A cleaning robot's supply hose must be free to turn endlessly, or it winds up. You have the fixed inner half of that swivel, 300 a year.

It screws into a G1/4 female port that faces up, with 8 mm of thread. That port's face is the datum. A square elbow turns on your part. It has a 12 mm bore right through, is 22 high, and its water port opens into the bore at mid-height. The bore is widened there to 14.5. The elbow should have about 0.15 mm of play above and below, and come off for new seals.

Water at 4 bar comes in from the elbow and leaves downward. The hose tugs at it all day. It stands outdoors on top of the machine, so it gets sun, grit and hard water. An ordinary spanner has to fit.

I turn it from 16 mm hexagon brass bar, so the spanner flats come with the stock: 5 mm of the hexagon is left as a collar. Tighten it before the elbow goes on: under the elbow there is only 5.15 mm of height, and an ordinary 16 mm spanner's jaw is thicker. C360 cuts fast and doesn't rust, and 5 µm of nickel protects it outdoors.

Above the collar is a journal of 11.94 mm, which gives the elbow 0.06 of slip. Two O-rings, 9 x 1.5, sit 7 mm above and below the elbow's port. Their grooves are 9.5 across at the bottom, which squeezes the rings by 17%. Both seal on the same diameter, so the pressure doesn't push the elbow off. A circlip near the top only has to hold against the hose.

Between the rings a groove 6 mm wide lets water in at any angle. A 4.5 mm cross hole leads it to the 6 mm bore, which ends below the upper ring. The wall round the bore is 1.75 mm at the grooves. The foot is 7 mm long, with 5 mm of G1/4 thread below a relief. A G thread doesn't seal by itself, so it goes in with thread sealant.

CAD program (CadQuery, mm):

```python
"""Swivel spindle."""

import math
import cadquery as cq

LEAD_IN = 0.5
G4 = 13.16
DRILL_POINT = 118
PORT_L = 7
SPINDLE_AF, SPINDLE_HEX, SPINDLE_D, SPINDLE_SLIP, WATER_D = 16, 5, 12, 0.06, 6
ELBOW_H = 22
ELBOW_PLAY = 0.15
SPINDLE_H = SPINDLE_HEX + ELBOW_H + 3
PORT_Z = SPINDLE_HEX + ELBOW_PLAY + ELBOW_H / 2
ORING_Z, ORING_ROOT, ORING_W = (PORT_Z - 7, PORT_Z + 7), 9.5, 2.1  # O-rings 9 x 1.5
WATER_GROOVE = (9.5, 6)
SPINDLE_CLIP = SPINDLE_HEX + ELBOW_H + 2 * ELBOW_PLAY
CIRCLIPS = {12: (11.5, 1, 1.7, 3.3), 15: (14.3, 1, 2.2, 3.6), 18: (17, 1.2, 2.4, 3.9)}  # DIN 471: groove, thickness, width, lugs


def lathe(*points):
    """Half a section through the z axis from (diameter, z) points."""
    return cq.Workplane("XZ").polyline([(d / 2, z) for d, z in points]).close()


def groove(d, z, width):
    return cq.Workplane("XY", origin=(0, 0, z)).circle(d / 2 + 10).circle(d / 2).extrude(width)


def solid_of(profile):
    section = lathe((0, profile[0][1]), *profile, (0, profile[-1][1]))
    return section.revolve(360, (0, 0, 0), (0, 1, 0))


JOURNAL_D, SPINDLE_RELIEF = SPINDLE_D - SPINDLE_SLIP, (11, 2)
SPINDLE_GROOVES = [
    *((ORING_ROOT, z - ORING_W / 2, ORING_W) for z in ORING_Z),
    (WATER_GROOVE[0], PORT_Z - WATER_GROOVE[1] / 2, WATER_GROOVE[1]),
    (CIRCLIPS[12][0], SPINDLE_CLIP, CIRCLIPS[12][1] + 0.1),
]
SPINDLE_TOP = [(JOURNAL_D, SPINDLE_HEX), (JOURNAL_D, SPINDLE_H - LEAD_IN), (JOURNAL_D - 2 * LEAD_IN, SPINDLE_H)]
SPINDLE_FOOT = [(G4 - 2, -PORT_L), (G4, 1 - PORT_L), (G4, 0)]

BORE_END = PORT_Z + 2
BORE_TIP = BORE_END + WATER_D / 2 / math.tan(math.radians(DRILL_POINT / 2))
SPINDLE_BORE = lathe((0, -PORT_L), (WATER_D, -PORT_L), (WATER_D, BORE_END), (0, BORE_TIP)).revolve(
    360, (0, 0, 0), (0, 1, 0)
)
SPINDLE_CROSS = cq.Workplane("YZ", origin=(0, 0, PORT_Z)).circle(4.5 / 2).extrude(SPINDLE_D / 2, both=True)

spindle = (
    cq.Workplane("XY")
    .polygon(6, SPINDLE_AF / math.cos(math.radians(30)))
    .extrude(SPINDLE_HEX)
    .union(solid_of(SPINDLE_TOP))
    .union(solid_of(SPINDLE_FOOT))
)
for cut in [*SPINDLE_GROOVES, (SPINDLE_RELIEF[0], -SPINDLE_RELIEF[1], SPINDLE_RELIEF[1])]:
    spindle = spindle.cut(groove(*cut))
spindle = spindle.cut(SPINDLE_BORE).cut(SPINDLE_CROSS)

result = spindle
```
